Between a robot's base reducer and the turret that turns on it, one piece must pass on all load. Heights are from the reducer's output face, up positive.

- Below: output disc Ø97 with twelve M5 threads, 10 deep, on Ø72, and on the same circle, midway between two of them, a slot for a 3 mm dowel that is pressed into this piece.
- A lip seal, Ø127 outside and 4 wide, runs on the reducer's Ø115 body and needs a seat between −6 and −2.
- Screw heads on the fixed flange reach up to −9, out to radius 70.
- Above: the turret's flat face at +11, in a bore of Ø190, with eight M6 threads on Ø176 that are reached only from below.
- In the middle: a cable tube's collar, Ø56 × 2, lies on the output face; above it the harness, Ø20, is held in a ribbed rubber bush, 7 long, for a Ø36 hole.
- Load: 333 N m about the axis and 333 N m tilting; in a crash of the shoulder, 846 N m tilting.
- Dry; 1,000 a year.

Everything here is round and on one axis, so the plate is turned from 6061 and then drilled. The centring bore, seal seat and rim come off the lathe true to each other.

A hub of Ø140 reaches down to −7.5. That gives the seal its seat and leaves 1.5 mm over the fixed screw heads. The floor over the output is 11 mm thick, so an M5 × 20 has 9 mm of thread. The rim is 9 mm thick and 0.15 mm smaller than the turret's bore, so it centres the turret and still slides in.

The crash loads the worst M5 with 4 × 846 / (12 × 0.072) = 3.9 kN and the worst M6 with 4 × 846 / (8 × 0.176) = 2.4 kN, both well within what these screws hold. A recess of Ø56.2, 2.1 deep, shuts the tube's collar in without clamping it, and the Ø36 bore above it, 8.9 long, holds the harness's bush.

The model, in build123d:

```python
"""Turret plate. Carries the turret on the base reducer's output, whose face lies at z = 25; z = 0 is the seat of the reducer's fixed flange."""

import math
from types import SimpleNamespace as Sizes
from build123d import *

CLEAR = {2.5: 2.7, 3: 3.4, 4: 4.5, 5: 5.5, 6: 6.6, 8: 9, 10: 12}
LEAD_IN = 0.5
CLOCK_PIN = 3
PIN_HOLE = 5.5
PIN_FIT = 0.02
LARGE = Sizes(size=32, ratio=100, rated=137, peak=333, flange=147, thick=11, pcd=132, m=5, body=115, depth=32.5, out_z=25, out_d=97, out_pcd=72,
              shaft=44, bore=36, in_z=-39.5, in_d=54, in_pcd=45, in_m=4, rear_pcd=105, rear_m=4, seal=127, o_ring=(117.5, 2),
              stator=90, gap=69, rotor=58, stack=22, stack_z=-65, seat_z=-69, cup=96, cup_flange=5, floor_z=-76, journal=35, bearing=47, hollow=30,
              brake=94, brake_l=23, brake_pcd=76, tube=29.6, tube_wall=1.4, tube_draft=0.5, collar=56, way=36, grommet=(30, 23, 36), rotor_screw=35, housing_screw=12,
              stop_t=6, stop_r=70.5, stop_groove=8, stop_arc=5, stop_screw=30, stop_key=10, buffer=50)
REDUCER_SCREWS = 12
PILOT = 2
SEAL_ROOM = 7.5
COLLAR_T = 2
COLLAR_PLAY = 0.2
PLATE_D, PLATE_HUB, PLATE_PCD, PLATE_SCREWS, PLATE_RIM, PLATE_PLAY = 190, 140, 176, 8, 9, 0.15  # turret plate
HUB_FLOOR = 11  # what an output's screws go through


def polar(r, angle):
    return r * math.cos(math.radians(angle)), r * math.sin(math.radians(angle))


def ring(pcd, count, first=0, at=(0, 0)):
    """Points on a bolt circle."""
    return [(at[0] + x, at[1] + y) for x, y in (polar(pcd / 2, first + 360 * k / count) for k in range(count))]


def outline(points):
    """A face through corners (x, y) or (x, y, radius)."""
    face = Face(Wire.make_polygon([p[:2] for p in points]))
    for x, y, r in (p for p in points if len(p) > 2):
        face = face.fillet_2d(r, [face.vertices().sort_by_distance((x, y, 0))[0]])
    return face


def turned(points, at=Plane.XY):
    """The solid that an outline of (radius, height) sweeps about the normal of at."""
    return Solid.revolve(Plane(at.origin, at.x_dir, -at.y_dir) * outline(points), 360, Axis(at.origin, at.z_dir))


def pins(at, points, d, depth, above=0):
    """Round bars of diameter d that reach depth below the plane at, and above over it."""
    return [Solid.make_cylinder(d / 2, depth + above, Plane(at.from_local_coords((x, y, above)), at.x_dir, -at.z_dir)) for x, y in points]


def cut(*solids):
    add(list(solids), mode=Mode.SUBTRACT)


HALF_STEP = 180 / REDUCER_SCREWS
output_pin = lambda d: [polar(d.out_pcd / 2, HALF_STEP)]


def output_steps(d):
    """Diameter and floor of each step in the link that an output carries: the seal's seat, the pilot, the cable tube's collar."""
    return [(d.seal, d.out_z - PILOT), (d.out_d, d.out_z), (d.collar + COLLAR_PLAY, d.out_z + COLLAR_T + 0.1)]


def output_seat(d, at, floor):
    (seal, z1), (pilot, z2), (collar, z3) = output_steps(d)
    z0 = d.out_z - SEAL_ROOM
    return [turned([(0, z0 - 1), (seal / 2 + LEAD_IN, z0 - 1), (seal / 2 + LEAD_IN, z0), (seal / 2, z0 + LEAD_IN), (seal / 2, z1), (pilot / 2 + LEAD_IN, z1), (pilot / 2, z1 + LEAD_IN),
                    (pilot / 2, z2), (collar / 2, z2), (collar / 2, z3), (d.way / 2, z3), (d.way / 2, d.out_z + floor + 4), (0, d.out_z + floor + 4)], at),
            *pins(at.offset(d.out_z + floor), ring(d.out_pcd, REDUCER_SCREWS), CLEAR[d.m], floor, 4), *pins(at.offset(d.out_z), output_pin(d), CLOCK_PIN - PIN_FIT, 0, PIN_HOLE)]


PLATE_HOLES = ring(PLATE_PCD, PLATE_SCREWS, 22.5)

low, top = LARGE.out_z - SEAL_ROOM, LARGE.out_z + HUB_FLOOR
rim, hub = top - PLATE_RIM, PLATE_HUB / 2
with BuildPart() as plate:
    r = (PLATE_D - PLATE_PLAY) / 2
    add(turned([(0, low), (hub, low), (hub, rim), (r, rim), (r, top - LEAD_IN), (r - LEAD_IN, top), (0, top)]))
    cut(*output_seat(LARGE, Plane.XY, HUB_FLOOR))
    cut(*pins(Plane.XY.offset(top), PLATE_HOLES, CLEAR[6], PLATE_RIM))

result = plate.part
```
